- Carries heat from six power transistors on the underside of a circuit board to an aluminium cover below them.
- Transistors: each 3.3 mm square, in one straight row at 4.3 mm pitch. The row's middle lies 16.3 mm from the motor's axis.
- Their flat faces lie 1.5 mm above the cover; soldering and machining vary this a little.
- Room on the cover: from a collar 10.9 mm from the axis out to a screw head at 22.8.
- It must insulate, since the cover is joined to the metal housing, and must not press hard enough to bend the board.
- The cover comes off for service and should take the piece with it.
- 1,500 a year.

A gap that varies from unit to unit calls for something soft, so I use ceramic-filled silicone, which conducts heat and insulates. It is 2 mm thick and is squeezed to 1.5, a quarter of its height. That keeps contact on all six transistors when one sits lower, without the force a hard pad would put on the board.

The row is 5 x 4.3 + 3.3 = 24.8 mm long. A strip of 27 x 5 covers it with 1.1 mm to spare at each end and 0.85 along each side, enough for a pad stuck on by hand. It reaches from 13.8 to 18.8 mm from the axis, well clear of collar and screw head.

The 1 mm corner radii keep the corners from lifting. A simple steel-rule die cuts the shape from self-adhesive strip. The sticky side goes on the cover, so the pad leaves with it.

The model, in CadQuery:

```python
"""Thermal pad; the origin is the middle of its face on the cover, and the motor's axis lies at y = -16.3."""

import cadquery as cq

PAD_SIZE, PAD_T, PAD_R = (27, 5), 2, 1

result = (
    cq.Workplane("XY")
    .rect(*PAD_SIZE)
    .extrude(PAD_T)
    .edges("|Z")
    .fillet(PAD_R)
)
```
